Discs of thin film, 50 mm across, drop through a plate and must slide out to the machine's right without help.

Datum: the tool axis on the plate's underside; x right, y to the rear, z up.

- The discs come through a 56 mm window on the axis.
- Two M4 threads in the plate's underside, at (63.0, 44.5) and (68.6, −35.3), carry the chute. They lie square to a centreline that veers 4° to the rear.
- The chute rests on the edge of a base plate at x = 200, z = −60.
- Posts of 22 mm diameter stand at (116, ±52).
- The only load is the discs. They are light, and friction decides whether they move.
- Dry indoor use, wiped clean; 30 needed a year.

Slope is what counts, so the floor starts close under the plate. Its underside begins 10 mm down, and from there it falls 50 mm in a run of 235 mm, which is 12°. Discs slide only if friction stays below tan 12° = 0.21. Bare stainless may not manage that with every film, so it is to be tested.

The trough is 62 mm wide outside and about 59.6 mm inside, so it takes the whole 56 mm window. Wider would not do: the rear post is only 1.8 mm away. The floor begins 32 mm to the left of the axis, 4 mm beyond the window.

It is 1.2 mm stainless sheet, cut by laser and folded, which needs no tooling. The 15 mm walls are trimmed 0.5 mm below the plate at the upper end. Two ears, 36 mm long, fold out from the walls to meet the screws. At 250 mm long the chute passes the base plate's edge, and its outlet corners are rounded to 5 mm.

The part in CadQuery (millimetres):

```python
"""Chute.

The origin is the floor's underside at its upper end, on the centreline; x runs level along the centreline toward the outlet, z up.
In the brief's datum it lies at (-31.9, -2.2, -10.1), with x turned 4 degrees to the rear.
"""

import math
import cadquery as cq

CLEAR = {3: 3.4, 4: 4.5, 5: 5.5, 6: 6.6, 8: 9}

RAIL = 25
BASE_W = 400
BASE_T = 22
BASE_TOP = RAIL + BASE_T
POST_H = 60
TABLE_Z = BASE_TOP + POST_H
CHUTE_T, CHUTE_W, CHUTE_WALL, CHUTE_L, CHUTE_R, CHUTE_BACK, CHUTE_SLOPE, CHUTE_SKEW = 1.21, 62, 15, 250, 5, 32, 12, 4
CHUTE_RUN = CHUTE_BACK + BASE_W / 2 / math.cos(math.radians(CHUTE_SKEW)) + CHUTE_W / 2 * math.tan(math.radians(CHUTE_SKEW))  # to where it lies on the base plate's edge
CHUTE_Z = BASE_TOP + CHUTE_RUN * math.tan(math.radians(CHUTE_SLOPE))
EAR_X, EAR_L, EAR_W, EAR_TOP = 80, 36, 16, TABLE_Z - CHUTE_Z  # two ears are screwed under the die plate
EAR_Y, CHUTE_GAP = CHUTE_W / 2 + 9, 0.5

side = CHUTE_W / 2
ear_root = -EAR_X * math.tan(math.radians(CHUTE_SLOPE)) + 5

inside = (
    cq.Workplane("XY")
    .box(CHUTE_L, CHUTE_W - 2 * CHUTE_T, CHUTE_WALL, centered=(False, True, False))
    .edges("|X and <Z")
    .fillet(CHUTE_T)
    .translate((0, 0, CHUTE_T))
)
above = cq.Workplane("XY", origin=(0, 0, EAR_TOP - CHUTE_GAP)).box(
    CHUTE_L, 2 * CHUTE_W, CHUTE_WALL, centered=(True, True, False)
)
channel = (
    cq.Workplane("XY")
    .box(CHUTE_L, CHUTE_W, CHUTE_WALL, centered=(False, True, False))
    .edges("|X and <Z")
    .fillet(2 * CHUTE_T)
    .cut(inside)
    .edges(">X and >Z")
    .fillet(CHUTE_R)
    .rotate((0, 0, 0), (0, 1, 0), CHUTE_SLOPE)
    .cut(above)
)

ear = (
    cq.Workplane("YZ", origin=(EAR_X, 0, 0))
    .moveTo(side - CHUTE_T, ear_root)
    .lineTo(side - CHUTE_T, EAR_TOP - 2 * CHUTE_T)
    .tangentArcPoint((2 * CHUTE_T, 2 * CHUTE_T))
    .lineTo(side + EAR_W, EAR_TOP)
    .lineTo(side + EAR_W, EAR_TOP - CHUTE_T)
    .lineTo(side + CHUTE_T, EAR_TOP - CHUTE_T)
    .tangentArcPoint((-CHUTE_T, -CHUTE_T))
    .lineTo(side, ear_root)
    .close()
    .extrude(EAR_L)
    .faces(">Z")
    .workplane(origin=(EAR_X + EAR_L / 2, EAR_Y, EAR_TOP))
    .hole(CLEAR[4])
)

result = channel.union(ear).union(ear.mirror("XZ"))
```
